- Hub of the small wheel that sets a plough's working depth.
- Axle: fixed, 24.9 mm in diameter, with 71 mm between its shoulder and the retaining washer.
- Bearings: two bronze bushes, 25 mm bore, 32 mm outside, 25 mm long, one at each end of the hub.
- Wheel disc: 6 mm thick, its inner face 13 mm outboard of the hub's middle. The rim is centred on the hub.
- Load: up to 4.5 kN radially, at walking pace.
- Runs in dust and mud, and must take fresh grease without being taken apart. Grease nipple thread: M6, 5.5 mm long.
- 100 a year.

The axle leaves 71 mm, so the hub is 70 mm long and has 1 mm of end play. The rim is centred on it, and both bushes share the load equally: 4,500 / (2 × 25 × 25) = 3.6 MPa, which is low for bronze.

Two 25 mm bushes leave a 20 mm chamber between them. The nipple's hole opens into it, 30 mm from the inner end, and stays clear of the wheel disc. Fresh grease then pushes outward through both bushes and carries dirt with it.

The body is turned from S355 bar, 45 mm outside with a 32 mm bore for the pressed bushes. The 6.5 mm wall gives the M6 nipple its full thread. S355 welds readily to the disc. The disc's weld lies over the outer bush's seat and draws it in, so the bore is finished to 32 mm after welding. The nipple's hole is tapped then too, and both ends are chamfered to start the bushes.

The model, in FreeCAD:

```python
"""Gauge hub. Z = 0 at its inner end, and Z points outboard."""

import FreeCAD as App
import Part
from FreeCAD import Vector

GAUGE_NIPPLE = 30


def cross_hole(d, through, along=Vector(1, 0, 0), reach=200):
    axis = Vector(along).normalize()
    return Part.makeCylinder(d / 2, 2 * reach, through - axis * reach, axis)


def ring(bore, d, t, lead):
    """A round piece along Z. Both ends have a lead-in chamfer."""
    ro, ri = d / 2, bore / 2
    corners = [
        (ro - lead, 0), (ro, lead), (ro, t - lead), (ro - lead, t),
        (ri + lead / 2, t), (ri, t - lead / 2), (ri, lead / 2), (ri + lead / 2, 0),
    ]
    points = [Vector(r, 0, z) for r, z in corners]
    section = Part.Face(Part.makePolygon(points + points[:1]))
    return section.revolve(Vector(0, 0, 0), Vector(0, 0, 1), 360)


result = ring(32, 45, 70, 1).cut(cross_hole(6, Vector(20, 0, GAUGE_NIPPLE), reach=10))
Part.show(result)
```
